- The shaft of a plastic gear wheel in a toy's gearbox. The same pin serves two places, 200,000 a year in all.
- Datum: the wheel's outer face. The wheel's bore is 3.15 mm, and its hub there is 6.6 mm across.
- Place A: wheel, clutch gear, compressed spring and washer are stacked on the pin. The washer's outer face lies at 28.8 mm, and the stack must stay shut by itself. Spring force 89 N, rising to 104 N when the clutch slips.
- Place B: the wheel only. The gearbox's outer wall ends at 34.6 mm, and the pin must not slide back out.
- In both places the pin's far end runs in a 3.15 mm hole in that wall. There is 3 mm of room beyond it.
- Retaining: standard E-clips for a 2.3 mm groove, 0.6 mm thick.
- Greased, indoors.

One end has to hold against 104 N and the other has to be assembled through the stack. So I put a fixed head on one end and clip grooves near the other.

The shank is 3 mm and 36.6 mm long, which carries it 2 mm past the wall. The head is 6 mm across and 1 mm high, and bears on the wheel's 6.6 mm hub. Turned from 6 mm bar, three quarters of the metal along the shank would become chips. At 200,000 a year I head the pin cold from C10C wire instead, turn only the grooves, and zinc plate it.

Both grooves are on every pin, at 28.7 and 34.65 mm from the head, so there is one part to stock. Each is 0.7 mm wide for the 0.6 mm clip. At the groove's 2.3 mm core the spring gives 104 / 4.15 = 25 MPa. The groove's shoulder is 2.9 mm² all round, but an E-clip is open on one side and bears only with its three lugs, on about half of that. So the shoulder sees 104 / 1.45 = 72 MPa, which is still little for steel.

CAD program (FreeCAD, mm):

```python
"""Wheel pin."""

import FreeCAD as App
import Part
from FreeCAD import Vector

WHEEL_PIN_D, WHEEL_PIN_Y = 3, (-15, 21.6)
WHEEL_PIN = ([(WHEEL_PIN_D, WHEEL_PIN_Y[1] - WHEEL_PIN_Y[0])], (6, 1))
CLIP_D = 2.3
CLIP_T = 0.6
CLIP_GROOVE = 0.7
WASHER = (3.2, 9, 0.8)
BOX_Y = (-8.3, 7.8, 19.6)
SPRING_Y = (-3, 13)
CLIP_Y = (SPRING_Y[1] + WASHER[2] - CLIP_GROOVE + CLIP_T, BOX_Y[2] + 0.05)  # where the two grooves begin, for place A's clip on the washer and place B's outside the wall; all _Y values are the gearbox's, in which the wheel's outer face lies at -15


def plain_pin(steps, head, lead=0.3):
    """A pin from z = 0 up; its head lies below."""
    d, length = steps[0]
    r, head_r, bevel = d / 2, head[0] / 2, 0.25
    shaft = Part.makeCylinder(r, length - lead)
    tip = Part.makeCone(r, r - lead, lead, Vector(0, 0, length - lead))
    rim = Part.makeCone(head_r - bevel, head_r, bevel, Vector(0, 0, -head[1]))
    disc = Part.makeCylinder(head_r, head[1] - bevel, Vector(0, 0, bevel - head[1]))
    return shaft.multiFuse([tip, disc, rim]).removeSplitter()


part = plain_pin(*WHEEL_PIN)
for y in CLIP_Y:  # grooves for an E-clip, DIN 6799
    at = Vector(0, 0, y - WHEEL_PIN_Y[0])
    groove = Part.makeCylinder(WHEEL_PIN_D, CLIP_GROOVE, at).cut(Part.makeCylinder(CLIP_D / 2, CLIP_GROOVE, at))
    part = part.cut(groove)

result = part
Part.show(result)
```
